The right rear leg of our walk-behind field machine needs more fore-and-aft stiffness between its crawler axle and the top frame. I want at least 40 % more over the middle of the leg.

The leg is an upright S235 tube, 152.4 mm fore and aft by 50.8 mm across, with a 4.76 mm wall. Heights are from the furrow floor. The axle is at 300 and pushes the leg with up to 1,260 N.

Your part goes on the leg's rear face. When the track width is reduced, a sleeve with its underside at 878 passes over that spot. Sag, play and paint can take 4 mm of the gap. Stay above 500, within the leg's width, and within 120 mm behind its rear face.

It lives in mud and rain. We build 60 machines a year, with one of these on each.

Stiffness comes from material placed far behind the leg's own centre, so I use a rectangular tube with its long side fore and aft: 50.8 x 31.75 mm, 2.1 mm wall. Its centre lies 102 mm behind the leg's. Welded on, it raises the second moment of area from about 4.8 to 7.7 million mm⁴, some 60 % more.

S235 welds readily to the leg, and the tube only has to be sawn. At 31.75 mm wide it leaves a ledge of 9.5 mm on each side of the leg's face for the fillet welds.

The top is cut square at 868 mm. That leaves 10 mm under the passing sleeve, or about 6 mm after sag, play and paint. The foot is mitred at 35 degrees, longest against the leg, so the added section tapers out instead of ending in a step. Both ends stay open, so water runs through.

CAD program (CadQuery, mm):

```python
"""Leg stiffener. Up the back of the right leg, which lies toward -y; its foot is mitred.
Origin: on the tube's centre line, 570 above the furrow floor."""

import math

import cadquery as cq

TUBE = 31.75
WALL = 2.1
CORNER = 3.5
STIFFENER_D, STIFFENER_Z, STIFFENER_MITRE = 50.8, (570, 868), 35  # its top passes under the sleeve when the track width is reduced


def box_section(w, h, wall, plane, length):
    outer = plane.rect(w, h).extrude(length).edges("|Z").fillet(max(CORNER, wall + 1))
    bore = plane.rect(w - 2 * wall, h - 2 * wall).extrude(length).edges("|Z").fillet(max(CORNER - wall, 1))
    return outer.cut(bore)


stiffener = box_section(
    TUBE,
    STIFFENER_D,
    WALL,
    cq.Workplane("XY", origin=(0, 0, -STIFFENER_D)),
    STIFFENER_Z[1] - STIFFENER_Z[0] + STIFFENER_D,
)

mitre_rise = STIFFENER_D * math.tan(math.radians(STIFFENER_MITRE))
below_mitre = (
    cq.Workplane("YZ")
    .polyline([
        (-STIFFENER_D, -mitre_rise),
        (STIFFENER_D, mitre_rise),
        (STIFFENER_D, -2 * STIFFENER_D),
        (-STIFFENER_D, -2 * STIFFENER_D),
    ])
    .close()
    .extrude(TUBE, both=True)
)

result = stiffener.cut(below_mitre)
```
